The wrist body of a throwing robot; three a year. Datum: the bend axis z meets the hand's roll axis y.

- Swings ±110° between cheeks at z = ±27; 34 N m peak. The forearm's end lies 55.5 mm behind the bend axis at its middle, and falls away by 20° to both sides in x.
- Gear ring Ø60 × 6.5 from z = 6.4, twelve M3 on Ø54. Its Ø43.2 cup reaches z = −15. Grease stays in.
- Bearing 30 × 42 × 7 at z = −26 to −19. A Ø64 lid with the other bearing covers the ring.
- Hand drive on y = 41: pilot Ø44 × 5, four M4 at x ±37, z ±19.
- Air at 6 bar: M5 inlet behind at x −27, z −8, feeding a Ø7 press-in stem on the roll axis at y = 31.
- Hand cable, fitted with its Ø7.5 plug: M10 × 1 gland behind at x −28, z −19.
- Ball sensor M5 × 0.5 along y at x −42.2, z 8.2, its lead joining that cable.
- Zero pin Ø5, through the cheek at z = −27 into this part at x 0, y −29, with the wrist straight.

Gear, bearing, hand drive, air and cable all meet here, so I mill one block of 6061-T6 from both sides, then face, back and top. At 52 mm wide it clears each cheek by 1 mm.

The barrel round the bend axis has a radius of 34 mm, which leaves 2 mm round the lid. The gear ring's twelve screws carry 34 / 0.027 / 12 = 105 N each at peak. A face groove under the ring takes an O-ring, and the far bearing is pressed in by 0.025 mm.

The stem's hole stops at y = 25.4, 2.4 mm from the cup's Ø46 room. Air runs forward in one drilling and across in another at y = 31, whose outer end is threaded for a plug. For the cross drilling the block is tilted 16.5° about the roll axis from its setting for the top, so that the drill meets both the first drilling and the stem. The first drilling is Ø5.2 from the face to y = 0, and there only 27 − 2.6 − 23 = 1.4 mm of metal parts the air from the cup's room. At 6 bar that wall bears about 0.6 × 2.6 / 1.4 = 1.1 MPa, which is little for 6061-T6.

The cable's hole is Ø8 right through, so the plug passes without being taken apart. A pocket in the top joins it to the sensor's lead, with a flat seat and two M3 threads for a cover.

The part in CadQuery (millimetres):

```python
"""Knuckle. Its gear runs in grease between two sealed bearings, with an O-ring on each face of the circular spline."""

import math
import cadquery as cq

ZERO_D = 5  # a pin through a reamed hole in each of two links holds their axis at 0 while its encoder is set
PRESS = 0.025
J5_BEARING = (30, 42, 7)
CUP = dict(od=60, w=6.5, pcd=54, pd=43.2, seat=6.4, low=-15)
LID_D5 = 64
J5_ZERO = (0, -29)
KNUCKLE_HALF, BARREL_R, KNUCKLE_R, KNUCKLE_FACE, KNUCKLE_CHIN, KNUCKLE_REAR = 26, 34, 48, 41, 22, 28
AIR_PORT, CABLE_PORT, PORT_THREAD = (-27, -8), (-28, -19), 9
CABLE_WAY, GLAND_THREAD = 8, 10  # J6's plug passes knuckle, gland and forearm made up
PLUG_SEAT_X, PLUG_SEAT_Y, PLUG_FLOOR_X, PLUG_ROOM_Y, PLUG_ROOM_Z = -39, (-6, 26.5), -33, (3, 24), (-23.2, 11)  # under a cover on the knuckle's top
PLUG_COVER_SCREWS = [(-1.5, -11), (-1.5, 2)]
J6_PILOT_D = 44
J6_SCREWS = (74, 38)
STEM_D = 7
STEM_Z = (26, 91.5)
STEM_FEED_Z = 31
STEM_SEAT_Z = 35.5
BODY_RING_R = 43
SIGHT_ANGLE = 191
AIR_RING = (5, 1.5)
CUP_RING = (46, 1)
SQUEEZED = 0.8


def polar(r, angle, at=(0, 0)):
    return at[0] + r * math.cos(math.radians(angle)), at[1] + r * math.sin(math.radians(angle))


def bolt_circle(d, count, start=0):
    return [polar(d / 2, start + 360 * k / count) for k in range(count)]


def corners(size, at=(0, 0)):
    return [(at[0] + i * size[0] / 2, at[1] + j * size[1] / 2) for i in (-1, 1) for j in (-1, 1)]


def bore(d, z0, z1, at=((0, 0),)):
    """Round holes from z0 to z1."""
    return cq.Workplane("XY", origin=(0, 0, z0)).pushPoints(list(at)).circle(d / 2).extrude(z1 - z0)


def lead_in(d, z, way, size=0.5):
    """The chamfer at the mouth of a bore; way is 1 if the mouth looks up."""
    cone = cq.Solid.makeCone(d / 2 + size, d / 2, size, cq.Vector(0, 0, z), cq.Vector(0, 0, -way))
    return cq.Workplane(obj=cone)


def side_drill(y, points, d, depth, way=1):
    """Holes at places (x, z) that go into a face that looks along y."""
    return cq.Workplane("XZ", origin=(0, y, 0)).pushPoints(points).circle(d / 2).extrude(way * depth)


def ring_seat(ring):
    """The diameter of the recess for an O-ring in a face."""
    return ring[0] + 2 * ring[1] + 0.2


CUP_SCREWS = bolt_circle(CUP["pcd"], 12, 15)
BEARING_IN = KNUCKLE_HALF - J5_BEARING[2]
J6_HOLES = corners(J6_SCREWS)
SIGHT_AT = polar(BODY_RING_R, SIGHT_ANGLE)
AIR_CROSSING = cq.Plane(origin=(0, STEM_FEED_Z, 0), xDir=(0, 1, 0), normal=(AIR_PORT[0], 0, AIR_PORT[1]))


def crossing_drill(d, r):
    """A hole along the air's crossing, from the outside in to radius r."""
    return cq.Workplane(AIR_CROSSING).workplane(offset=r).circle(d / 2).extrude(KNUCKLE_R + 1 - r)


def knuckle_outline():
    chin = (KNUCKLE_R + 1, KNUCKLE_CHIN)
    tangent = math.degrees(math.atan2(chin[1], chin[0]) - math.acos(BARREL_R / math.hypot(*chin)))
    blend = 6.5  # between the barrel and the rear face
    blend_y = -KNUCKLE_REAR - blend
    blend_x = -math.sqrt((BARREL_R + blend) ** 2 - blend_y**2)
    return (
        cq.Workplane("XY")
        .moveTo(chin[0], KNUCKLE_FACE)
        .lineTo(*chin)
        .lineTo(*polar(BARREL_R, tangent))
        .threePointArc((0, -BARREL_R), polar(BARREL_R, math.degrees(math.atan2(blend_y, blend_x))))
        .tangentArcPoint((blend_x, -KNUCKLE_REAR), relative=False)
        .lineTo(-36, -KNUCKLE_REAR)
        .lineTo(-chin[0], -10)
        .lineTo(-chin[0], KNUCKLE_FACE)
        .close()
    )


def plug_room(x, z0, z1):
    y0, y1 = PLUG_ROOM_Y
    return (
        cq.Workplane("YZ", origin=(x, 0, 0))
        .center((y0 + y1) / 2, (z0 + z1) / 2)
        .rect(y1 - y0, z1 - z0)
        .extrude(-KNUCKLE_R)
        .edges("|X")
        .fillet(3.2)
    )


def cable_well():
    """Opens the cable's drilling to the ball sensor's lead."""
    return plug_room(CABLE_PORT[0], PLUG_ROOM_Z[0], 2 * CABLE_PORT[1] - PLUG_ROOM_Z[0])


lid_seat = CUP["seat"] + CUP["w"]
plug_seat = (
    cq.Workplane("XY")
    .box(PLUG_SEAT_X + KNUCKLE_R + 1, PLUG_SEAT_Y[1] - PLUG_SEAT_Y[0], 2 * KNUCKLE_HALF, centered=(False, False, True))
    .translate((-KNUCKLE_R - 1, PLUG_SEAT_Y[0], 0))
)
knuckle = (
    knuckle_outline()
    .extrude(KNUCKLE_HALF, both=True)
    .intersect(cq.Workplane("XZ").circle(KNUCKLE_R).extrude(2 * KNUCKLE_FACE, both=True))
    .cut(bore(LID_D5, lid_seat - 0.5, KNUCKLE_HALF))
    .cut(bore(CUP["od"], CUP["seat"], lid_seat))
    .cut(bore(CUP["pd"] + 2.8, CUP["low"] - 1.5, CUP["seat"]))
    .cut(bore(ring_seat(CUP_RING), CUP["seat"] - SQUEEZED * CUP_RING[1], CUP["seat"]))
    .cut(bore(J5_BEARING[1] - 4, -BEARING_IN, 0))
    .cut(bore(J5_BEARING[1] - PRESS, -KNUCKLE_HALF, -BEARING_IN))
    .cut(lead_in(LID_D5, KNUCKLE_HALF, 1, size=0.4))
    .cut(lead_in(J5_BEARING[1] - PRESS, -KNUCKLE_HALF, -1, size=0.4))
    .cut(bore(3, CUP["seat"] - 10, CUP["seat"], CUP_SCREWS))
    .cut(bore(ZERO_D, -KNUCKLE_HALF, 8 - KNUCKLE_HALF, [J5_ZERO]))
    .cut(side_drill(KNUCKLE_FACE, [(0, 0)], J6_PILOT_D, KNUCKLE_FACE - STEM_SEAT_Z))
    .cut(side_drill(KNUCKLE_FACE, [(0, 0)], STEM_D, KNUCKLE_FACE - STEM_Z[0] + 0.6))
    .cut(side_drill(KNUCKLE_FACE, J6_HOLES, 4, 12))
    .cut(side_drill(KNUCKLE_FACE, [AIR_PORT], 5.2, KNUCKLE_FACE))
    .cut(side_drill(-KNUCKLE_REAR, [AIR_PORT], 4.2, KNUCKLE_REAR, -1))
    .cut(side_drill(KNUCKLE_FACE, [AIR_PORT], ring_seat(AIR_RING), SQUEEZED * AIR_RING[1]))  # an O-ring under the J6 housing shuts this end
    .cut(side_drill(KNUCKLE_FACE, [CABLE_PORT], CABLE_WAY, KNUCKLE_FACE + KNUCKLE_REAR))  # J6's plug lies in it, in line with its cable
    .cut(side_drill(-KNUCKLE_REAR, [AIR_PORT], 5, PORT_THREAD, -1))
    .cut(side_drill(-KNUCKLE_REAR, [CABLE_PORT], GLAND_THREAD, PORT_THREAD, -1))
    .cut(crossing_drill(4.2, 2))  # from the air's drilling to the stem
    .cut(crossing_drill(5, KNUCKLE_R - PORT_THREAD))
    .cut(plug_seat)
    .cut(plug_room(PLUG_FLOOR_X, *PLUG_ROOM_Z))
    .cut(cable_well())
    .cut(cq.Workplane("YZ", origin=(PLUG_SEAT_X, 0, 0)).pushPoints(PLUG_COVER_SCREWS).circle(3 / 2).extrude(7.5))
    .cut(side_drill(KNUCKLE_FACE, [(SIGHT_AT[0], -SIGHT_AT[1])], 5, KNUCKLE_FACE - PLUG_SEAT_Y[1]))  # M5 x 0.5 for the ball sensor
)

result = knuckle
```
